Welding robot's fixed base, 400 a year, IP54. Datum: waist axis at the underside, X forward, Z up, mm.

Below: four M16 on a 320 square; 12 mm pins at X 170, Y ±132, 12 high.

Above: the waist reducer, 176 across, stands at Z 86 on nine M12 (circle 142, first at 10°), clocked by an 8 mm pin at 110°, radius 71. Its grease drains at Y −78. Its 210 case turns from Z 96, its 250 flange from Z 118 with screw heads down to Z 108, the turret from Z 163, its 260 hub from Z 138. A central 60 cable tube has its 92 flange below Z 64.

Inside: ten lines loop under the reducer, up to Z 45, out to X 137 and from Y −83 to 123. A 2 mm floor, 316 across, closes the drum below them, its top at Z 8, on five M4 (circle 304, first at 0°).

Rear: connector plate, 236×140, at X −310, Z 80. Right side: sockets of 30, 20, 14, 14 at X/Z −262/40, −272/108, −232/126, −206/104.

A 30 mm stop pin, sunk 40 from Z 158 at X −215, yields at 49 kN, 30 up. Tilt: 2,450 N m.

The base is a drum with a deck across it, and a box behind for the connectors. That hollow shape suits a sand casting on one core. Ductile iron is stiff, and tough enough for the blow on the stop pin.

The deck is 12 mm thick and grows to 22 mm under the reducer, where the tilt pulls the worst M12 with 4 × 2,450 / (9 × 0.142) = 7.7 kN. Below it the drum is open, so the lines' loop is laid in from underneath. Walls are about 8 mm, growing to 12 mm where the drum meets the deck, and 6 mm at the sockets. The drum rises to Z 157 round the reducer and leaves 6 mm to the turret.

The stop pin stands in a boss with about 13 mm of iron round its bore. At 49 kN it twists the base with 11 kN m, or 12 kN on each foot bolt. The foot is 22 mm thick at its corners, under the bolts, and 17 mm between.

A drilled way leads the grease out through the drum's side.

Water has a way of its own. Splashes that enter by the 6 mm gap fall on the deck, and in a closed drum half a litre would stand at Z 91, where it runs in round the reducer's foot and IP54 is missed. So an 8 mm hole drains the deck through the drum's front wall at Y 0, Z 83. It cuts 1 mm into the deck, so that no puddle stays on the cast surface. With water at Z 91, 8 mm above its middle, it would pass 0.6 × 50 mm² × 0.40 m/s = 12 ml a second, so splashes don't rise that far.

The part in build123d (millimetres):

```python
"""Base."""

import functools
import math
from collections import namedtuple
from build123d import *

DRAFT = 1.5
STOCK = 3
PITCH = {3: 0.5, 4: 0.7, 5: 0.8, 6: 1, 8: 1.25, 10: 1.5, 12: 1.75, 16: 2, 20: 1.5, 25: 1.5}
CLEAR = {3: 3.4, 4: 4.5, 5: 5.5, 6: 6.6, 8: 9, 10: 11, 12: 13.5, 16: 18}
HEAD = {3: 5.5, 4: 7, 5: 8.5, 6: 10, 8: 13, 10: 16, 12: 18, 16: 24}
LEAD_IN = 0.5
RAMP_ANGLE, RAMP_L = 20, 3  # leads an O-ring into its bore
SLIP = 0.04  # off the diameter of a spigot that slides into its bore
WIDE_PLAY = 0.05  # more for wide seats that centre no gear
NOTCH_W = 6
Holes = namedtuple("Holes", "face at d depth kind through sink", defaults=("plain", True, None))
Bores = namedtuple("Bores", "face steps")
Flat = namedtuple("Flat", "face size r deep")
Notch = namedtuple("Notch", "face start end deep")
PinSlot = namedtuple("PinSlot", "face at d deep")


def facing(way, x=0, y=0, z=0):
    """The plane through a point that looks along an axis, such as "-Y"."""
    normal = Vector(*[(way[1] == axis) * (1 if way[0] == "+" else -1) for axis in "XYZ"])
    return Plane((x, y, z), x_dir=(0, 1, 0) if way[1] == "X" else (1, 0, 0), z_dir=normal)


def polar(r, angle):
    return r * math.cos(math.radians(angle)), r * math.sin(math.radians(angle))


def circle_of(count, d, first=0):
    return [polar(d / 2, first + k * 360 / count) for k in range(count)]


def grid_of(w, h):
    return [(a * w / 2, b * h / 2) for a, b in ((1, 1), (-1, 1), (-1, -1), (1, -1))]


def slot_ends(slot):
    """The two end circles of a dowel's slot, 1 to each side of it."""
    at = Vector(*slot.at)
    return [(*tuple(at + at.normalized() * way)[:2], (slot.d + SLIP) / 2) for way in (-1, 1)]


def tapped(face, at, size, depth, through=False):
    return Holes(face, at, size, depth, "tap", through)


def clearance(face, at, size, depth, sunk=0):
    return Holes(face, at, CLEAR[size], depth, sink=(math.ceil(HEAD[size] + 1), sunk) if sunk else None)


TOP, UNDER = facing("+Z"), facing("-Z")
OUTPUT_PIN_D = 8
PIN_SLOT_DEEP = 7


def ring_seat(bore, cord):
    """The diameter and depth of the counterbore for an O-ring between two faces."""
    return bore + 2 * cord, 0.75 * cord


FOOT_BOLTS, LIFTING_HOLES = grid_of(320, 320), grid_of(278, 344)
FOOT_PINS, PIN_DEEP = [(170, 132), (170, -132)], 12
BASE_SIZE, BASE_FOOT_T, DRUM_R, DRUM_H, DRUM_WALL = 370, 22, 172, 157, 8
FOOT_WEB_T, FOOT_PAD = 17, 72  # the foot is thinner between its four corner pads
DECK_UNDER, DECK_TOP, DECK_SEAT, J1_FOOT_Z = 68, 80, 64, 86
BOX_W, BOX_END, BOX_H, BOX_WALL = 250, -310, 157, 8
BOX_OPENING, BOX_MID = (196, 104), 80
J1_CARRIER = 176
TUBE_D = 60
Stop = namedtuple("Stop", "d sunk sleeve high")
WAIST_STOP = Stop(30, 40, 46, 48)
STOP_TAP = (6, 12)
J1_STOP_R = 215
J1_STOP_Z = 158
J1_BUFFER_FACE = facing("+Z", -J1_STOP_R, 0, J1_STOP_Z)
LOOP_FLOOR_HOLES = circle_of(5, 304)
DRAIN_Y, DRAIN_Z, DRAIN_D, DRAIN_RING, DRAIN_MOUTH = -78, 77, 6, (8, 2), -170.5  # the J1 grease leaves under the reducer
CARRIER_PIN, TIE_X, TIE_MOUNT_Y = polar(71, 110), -200, 20
SOCKET_WALL_T, PANEL_PLAY = 6, 0.4
SOCKET_WALL = facing("-Y", y=BOX_WALL - BOX_W / 2 - SOCKET_WALL_T)
WELD_SOCKET_AT, WELD_SOCKET_D, FEED_SOCKET_AT, FEED_SOCKET_D = (-262, 40), 30, (-272, 108), 20
UNIONS, UNION_D = [(-232, 126), (-206, 104)], 14  # for gas and air
REAR_FACE = facing("-X", BOX_END, 0, BOX_MID)
J1_CARRIER_SCREWS = clearance(facing("-Z", z=DECK_SEAT), circle_of(9, 142, 30), 12, J1_FOOT_Z - DECK_SEAT)
TUBE_SCREWS = tapped(facing("-Z", z=DECK_SEAT), circle_of(4, 78, 45), 5, 12)
PLATE_SCREWS = tapped(REAR_FACE, grid_of(216, 122) + [(0, 61), (0, -61)], 5, 10)
J1_BUFFER_SCREW = tapped(J1_BUFFER_FACE.offset(-WAIST_STOP.sunk), [(0, 0)], *STOP_TAP, True)
EARTH_SCREW = tapped(facing("-Z", z=DECK_SEAT), [(-65, -55)], 6, 12)
TIE_SCREW = clearance(UNDER, [(TIE_X, -TIE_MOUNT_Y)], 6, BOX_WALL + 1)
LOOP_FLOOR_SCREWS = tapped(facing("-Z", z=BOX_WALL), LOOP_FLOOR_HOLES, 4, 10)
DRAIN_FACE = facing("-Y", 0, DRAIN_MOUTH, DRAIN_Z)
DRAIN_PLUG, DRAIN_WAY = tapped(DRAIN_FACE, [(0, 0)], 10, 14), Holes(DRAIN_FACE, [(0, 0)], 8.5, DRAIN_Y - DRAIN_MOUTH + 2, through=False)
CARRIER_SLOT = PinSlot(TOP.offset(J1_FOOT_Z), CARRIER_PIN, OUTPUT_PIN_D, PIN_SLOT_DEEP)
DECK_DRAIN = Holes(facing("+X", DRUM_R, 0, DECK_TOP + 3), [(0, 0)], 8, 22)  # lets splashes out; it cuts 1 into the deck, so that no puddle stays
FOOT_CUTS = [
    Flat(facing("-Z", (BOX_END + BASE_SIZE / 2) / 2), (BASE_SIZE / 2 - BOX_END + 20, BASE_SIZE + 10), 0, STOCK + 1),
    Holes(UNDER, FOOT_BOLTS, CLEAR[16], BASE_FOOT_T + 3),
    *[Bores(facing("-Z", x, y), [(12, PIN_DEEP + 1, "fit")]) for x, y in FOOT_PINS],
    *[Bores(facing("-Z", x, y), [(26, BOX_WALL)]) for x, y in LOOP_FLOOR_HOLES], LOOP_FLOOR_SCREWS,
    tapped(UNDER, LIFTING_HOLES, 10, BASE_FOOT_T + 3, True), TIE_SCREW]
BASE_CUTS = [
    Bores(facing("-Z", z=DECK_SEAT), [(190, 0)]), J1_CARRIER_SCREWS, TUBE_SCREWS, EARTH_SCREW,
    Bores(facing("+Z", z=J1_FOOT_Z + 5), [(206, 0), (J1_CARRIER + WIDE_PLAY, 5, "fit"), (TUBE_D, J1_FOOT_Z - DECK_SEAT + 7, "fit")]),
    *[Bores(facing("+Z", x, y, BASE_FOOT_T), [(34, 0)]) for x, y in FOOT_BOLTS],
    Holes(TOP.offset(J1_FOOT_Z), [(0, DRAIN_Y)], DRAIN_D, J1_FOOT_Z - DRAIN_Z, through=False, sink=ring_seat(*DRAIN_RING)), DRAIN_WAY, DRAIN_PLUG,
    CARRIER_SLOT, DECK_DRAIN, Notch(TOP.offset(DRUM_H), (0, -175), (0, -167), 8),
    Bores(J1_BUFFER_FACE, [(70, 0), (WAIST_STOP.d, WAIST_STOP.sunk, "fit")]), J1_BUFFER_SCREW,
    *[Bores(facing("-Y", x, SOCKET_WALL.origin.Y, z), [(d + 14, 0), (d + PANEL_PLAY, SOCKET_WALL_T + 2)])
      for (x, z), d in ((WELD_SOCKET_AT, WELD_SOCKET_D), (FEED_SOCKET_AT, FEED_SOCKET_D), *((at, UNION_D) for at in UNIONS))],
    Flat(REAR_FACE, (BOX_W + 10, BOX_H + 20), 0, 2 * STOCK + 2), PLATE_SCREWS]


def spun(profile, at=Plane.XY):
    """A solid of revolution about the plane's Z from (radius, z) corners."""
    points = [Vector(r, 0, z) for k, (r, z) in enumerate(profile) if (r, z) != profile[k - 1]]
    return Solid.revolve(Face(Wire.make_polygon(points)), 360, Axis.Z).moved(at.location)


def rod(d, z0, z1, at=Plane.XY):
    return Solid.make_cylinder(d / 2, z1 - z0, at.offset(z0))


def block(x0, x1, y0, y1, z0, z1):
    return Solid.make_box(x1 - x0, y1 - y0, z1 - z0, Plane((x0, y0, z0)))


def corners(points):
    """The corner circles of a polygon (x, y, radius), counter-clockwise; a hollow corner's radius is negative."""
    circles = []
    for k, (x, y, r) in enumerate(points):
        here = Vector(x, y)
        back, ahead = ((Vector(*points[j % len(points)][:2]) - here).normalized() for j in (k - 1, k + 1))
        centre = here + (back + ahead) * (r / abs(ahead.cross(back).Z))
        circles.append((centre.X, centre.Y, math.copysign(r, ahead.cross(back).Z)))
    return circles


def oblong(x0, x1, y0, y1, r):
    return [(x1 - r, y0 + r, r), (x1 - r, y1 - r, r), (x0 + r, y1 - r, r), (x0 + r, y0 + r, r)]


def centred(w, h, r):
    return oblong(-w / 2, w / 2, -h / 2, h / 2, r)


def around(circles, inset=0):
    """The outline that a belt takes round the circles (x, y, radius), counter-clockwise."""
    circles = [(Vector(x, y), r - inset) for x, y, r in circles]
    normals = []
    for (a, ra), (b, rb) in zip(circles, circles[1:] + circles[:1]):
        way = b - a
        normals.append(math.atan2(way.Y, way.X) - math.acos((ra - rb) / way.length))
    on = lambda k, angle: circles[k][0] + Vector(math.cos(angle), math.sin(angle)) * circles[k][1]
    edges = []
    for k, (_, r) in enumerate(circles):
        if abs(r) > 1e-9:
            sweep = (normals[k] - normals[k - 1]) % math.tau - (math.tau if r < 0 else 0)
            edges.append(Edge.make_three_point_arc(*(on(k, normals[k - 1] + sweep * f) for f in (0, 0.5, 1))))
        edges.append(Edge.make_line(on(k, normals[k]), on((k + 1) % len(circles), normals[k])))
    return Wire(edges)


def plate(circles, z0, z1, at=Plane.XY, inset=0):
    return Solid.extrude(Face(around(circles, inset)).moved(at.offset(z0).location), at.z_dir * (z1 - z0))


def slab(circles, z0, z1, at=Plane.XY, edge=(0, 0), parting=0, inset=0, draft=DRAFT):
    """An outline drawn out to both sides of the parting with draft, its two rims rounded."""
    levels = sorted({z0, z1, min(max(parting, z0), z1)})
    lean = lambda z: inset + abs(z - parting) * math.tan(math.radians(draft))
    solid = Solid.make_loft([around(circles, lean(z)).moved(Pos(0, 0, z)) for z in levels], ruled=True)
    for z, r in zip((z0, z1), edge):
        if r:
            solid = solid.fillet(r, [e for e in solid.edges() if abs((e @ 0.3).Z - z) < 1e-4 and abs((e @ 0.7).Z - z) < 1e-4])
    return solid.moved(at.location)


def hole_shape(holes):
    """One hole of a pattern, from its face down; a blind thread ends in its tap drill."""
    r, deep = holes.d / 2, -holes.depth
    profile = [(0, 0), (holes.sink[0] / 2, 0), (holes.sink[0] / 2, -holes.sink[1]), (r, -holes.sink[1])] if holes.sink else [(0, 0), (r, 0)]
    profile.append((r, deep))
    if holes.through:
        return spun(profile + [(0, deep)])
    if holes.kind == "tap":
        r, end = r - PITCH[holes.d] / 2, deep - 3 * PITCH[holes.d]
        profile += [(r, deep), (r, end)]
        deep = end
    return spun(profile + [(0, deep - r * math.tan(math.radians(20)))])


def bore_shape(bores, above=STOCK + 2):
    """Stepped bores, cut from above their face so that the casting's stock goes too."""
    profile, level = [(0, above)], above
    for d, depth, *fit in bores.steps:
        mouth = min(level, 0)
        wide, long = (RAMP_L * math.tan(math.radians(RAMP_ANGLE)), RAMP_L) if fit == ["seal"] else (LEAD_IN, LEAD_IN)
        profile += [(d / 2 + wide, level), (d / 2 + wide, mouth), (d / 2, mouth - long)] if fit else [(d / 2, level)]
        profile.append((d / 2, -depth))
        level = -depth
    return spun(profile + [(0, level)], bores.face)


def places(holes, lift=0):
    return [holes.face.location * Pos(x, y, lift) for x, y in holes.at]


def machine(*features):
    """Cuts flats, notches, slots, bores and hole patterns from the piece that is being built."""
    for flat in (f for f in features if isinstance(f, Flat)):
        add(plate(centred(*flat.size, flat.r), 0, flat.deep, flat.face), mode=Mode.SUBTRACT)
    for notch in (f for f in features if isinstance(f, Notch)):
        add(plate([(*notch.start, NOTCH_W / 2), (*notch.end, NOTCH_W / 2)], -notch.deep, STOCK, notch.face), mode=Mode.SUBTRACT)
    for slot in (f for f in features if isinstance(f, PinSlot)):
        add(plate(slot_ends(slot), -slot.deep, STOCK, slot.face), mode=Mode.SUBTRACT)
    for cuts in ([bore_shape(f) for f in features if isinstance(f, Bores)],
                 [hole_shape(f).moved(place) for f in features if isinstance(f, Holes) for place in places(f)]):
        if cuts:
            add(cuts, mode=Mode.SUBTRACT)


def cast(outside, cores):
    """Starts the piece that is being built as its raw casting."""
    add(outside)
    for core in cores:
        add(core, mode=Mode.SUBTRACT)


@functools.cache
def base_outside():
    low, lean = -STOCK, math.tan(math.radians(DRAFT))
    inner, pad = DRUM_R - DRUM_H * lean - DRUM_WALL, BASE_SIZE / 2 - FOOT_PAD
    dip = corners([(4 - pad, FOOT_WEB_T, 4), (pad - 4, FOOT_WEB_T, 4), (pad + 4, BASE_FOOT_T + 9, 0), (-pad - 4, BASE_FOOT_T + 9, 0)])
    with BuildPart() as part:
        add(slab(centred(BASE_SIZE, BASE_SIZE, 28), low, BASE_FOOT_T + 2, edge=(0, 3), parting=low))
        add([plate(dip, -BASE_SIZE, BASE_SIZE, facing(way)) for way in ("-Y", "+X")], mode=Mode.SUBTRACT)
        add(slab(oblong(BOX_END - 5.5, -90, -BOX_W / 2 - 2, BOX_W / 2 + 2, 12), low, BOX_H, edge=(0, 4), parting=low, draft=1))
        add(spun([(0, low), (DRUM_R + 6, low), (DRUM_R + 5, FOOT_WEB_T + 3), (DRUM_R - 1, FOOT_WEB_T + 13), (DRUM_R - DRUM_H * lean, DRUM_H), (0, DRUM_H)]))
        add(spun([(0, J1_FOOT_Z + 8), (98, J1_FOOT_Z + 8), (100, DECK_TOP + 4), (106, DECK_TOP), (inner - 7, DECK_TOP), (inner - 2, DECK_TOP + 5), (inner, DRUM_H + 1), (0, DRUM_H + 1)]), mode=Mode.SUBTRACT)
        add(slab(oblong(-12, 12, -inner - 3, -92, 4), DECK_TOP - 4, DRAIN_Z + 12, edge=(0, 3), parting=DECK_TOP - 4))
        add(spun([(0, -8), (33, -8), (32, STOCK), (0, STOCK)], J1_BUFFER_FACE))
    return part.part


@functools.cache
def base_cores():
    """The room under the deck, between the ribs for its floor, and in the connector box, with prints below, above and behind."""
    w, h = BOX_OPENING
    with BuildPart() as room:
        add(spun([(0, -40), (158, -40), (162, -STOCK), (161, DECK_UNDER - 6), (155, DECK_UNDER), (98, DECK_UNDER), (92, DECK_SEAT - STOCK),
                  (27, DECK_SEAT - STOCK), (25, J1_FOOT_Z + 35), (0, J1_FOOT_Z + 35)]))
        rib = slab([(LOOP_FLOOR_HOLES[0][0], 0, 9), (DRUM_R - 8, 0, 9)], BOX_WALL - STOCK, DECK_UNDER + 1, parting=DECK_UNDER + 1)
        add([rib.rotate(Axis.Z, math.degrees(math.atan2(y, x))) for x, y in LOOP_FLOOR_HOLES], mode=Mode.SUBTRACT)
        add(plate(oblong(-70, 70, 8, DECK_UNDER - 4, 12), -200, -140, facing("+X")))
        box = plate(oblong(BOX_WALL - BOX_W / 2, BOX_W / 2 - BOX_WALL, BOX_WALL, BOX_H - BOX_WALL, 10), BOX_END + 16, -130, facing("+X"))
        add(box - rod(2 * DRUM_R - 4, 0, BOX_H) - slab([(-J1_STOP_R, 0, 29), (-150, 0, 29)], J1_STOP_Z - WAIST_STOP.sunk - STOP_TAP[1] + 1, BOX_H, parting=BOX_H))
        add(plate(centred(w, h, 10), -20, 12, REAR_FACE))
        add(slab(oblong(BOX_END - 47, BOX_END + 30, -BOX_W / 2 - 12, BOX_W / 2 + 12, 8), -STOCK, BOX_H + 8, parting=-STOCK) & block(-400, BOX_END - 2.5, -200, 200, -9, 200))
    return [room.part]


with BuildPart() as part:
    cast(base_outside(), base_cores())
    machine(*FOOT_CUTS, *BASE_CUTS)

result = part.part
```
